A see-through vacuum cleaner bin is emptied through its lower end, which needs a door. From the centre of that end: the bin's wall spans radius 47.8 to 50; a 2 mm hinge pin runs crosswise, 54.4 mm behind and 4.7 mm below, between ears 14.4 mm apart; opposite, a hook 3.6 mm wide reaches radius 52.3, with its holding face 17 mm up. An inner dust cone ends 1 mm above the bin's end, in a rim of radius 8.4 to 10. Both the wall and the cone have to be sealed by 3 mm foam, squeezed to 2 mm, at which it presses with 0.03 MPa. The door must open at least 90 degrees, be released by one finger with 5 to 20 N, and let the user see the dirt. Suction pulls it shut in use. 100,000 a year.

Clear polycarbonate suits both the view and a latch that must flex many times. The lid is one injection moulding, latch included.

The plate is 2 mm thick and lies 2 mm below the bin's end, as the foam needs. Its middle is 1 mm higher, which gives the cone's seal the same squeeze. Squeezing the wall's foam takes 676 mm² × 0.03 MPa = 20 N, so a ring above the plate and a rib below it stiffen the edge.

The latch is a tab 14 mm wide, 2.2 mm thick at its root and 1.6 mm near the top. A window 4.4 mm wide snaps over the hook. Above it the tab flares about 8 mm clear of the bin, which gives a finger room. I estimate 12 N to release it, still to be tested.

The hinge eye is 14 mm wide, which leaves 0.2 mm at each ear, and its hole is 2.2 mm.

CAD program (CadQuery, mm):

```python
"""Lid. The origin is on the bin's axis, 114.5 above the centre of its lower end; z points up, x back to the hinge."""

import cadquery as cq

WALL, GAP = 2, 0.2
FOAM = 3  # the seals: soft closed-cell sponge, squeezed by 1 at about 30 kPa
BIN_FOOT_R = 50
BIN_Z = -114.5
LID_R = 51.6
LID_Z = BIN_Z - FOAM + 1
HINGE = (54.4, -119.2)
LATCH = [(-50.8, LID_Z - WALL), (-51, -95.5), (-58.6, -89.5), (-59.6, -90.8), (-52.6, -96.3), (-53, LID_Z - WALL)]  # the lid's tab, inner face first
LATCH_W = 14
HOOK_Z = -97.5
PIN_D, EAR_Y, EYE = 2, 7.2, 2.6

(x, z), under = HINGE, LID_Z - WALL

lid = (
    cq.Workplane("XZ")
    .polyline([
        (0, under + 1), (23, under + 1), (24.5, under), (46, under),
        (46.2, under - 1.7), (47.8, under - 1.7), (48, under), (LID_R, under),
        (LID_R, BIN_Z - 0.3), (BIN_FOOT_R + 0.6, BIN_Z - 0.3),
        (BIN_FOOT_R + 0.6, LID_Z), (46, LID_Z), (45.5, BIN_Z + 2.5),
        (44.3, BIN_Z + 2.5), (44.1, LID_Z), (25, LID_Z), (23.5, LID_Z + 1), (0, LID_Z + 1),
    ])
    .close()
    .revolve(360, (0, 0), (0, 1))
)

ear = (
    cq.Workplane("XZ")
    .polyline([
        (BIN_FOOT_R + 0.6, under), (x - EYE, under), (x - EYE, z - EYE),
        (x + EYE, z - EYE), (x + EYE, z + EYE), (x - 1.2, z + EYE),
        (BIN_FOOT_R + 0.6, BIN_Z - 0.4),
    ])
    .close()
    .extrude(EAR_Y - GAP, both=True)
    .edges("|Y and >X").fillet(2.4)
    .edges(cq.selectors.NearestToPointSelector((x - EYE, 0, z - EYE))).fillet(1.5)
)
pin_hole = cq.Workplane("XZ").center(x, z).circle((PIN_D + GAP) / 2).extrude(EAR_Y, both=True)

latch = cq.Workplane("XZ").polyline(LATCH).close().extrude(LATCH_W / 2, both=True)
hook_hole = (
    cq.Workplane("YZ", origin=(-54, 0, HOOK_Z - 2.2))
    .rect(4.4, 4.4)
    .extrude(4)
    .edges("|X and <Z").fillet(1.5)
)

result = lid.union(ear).cut(pin_hole).union(latch).cut(hook_hole)
```
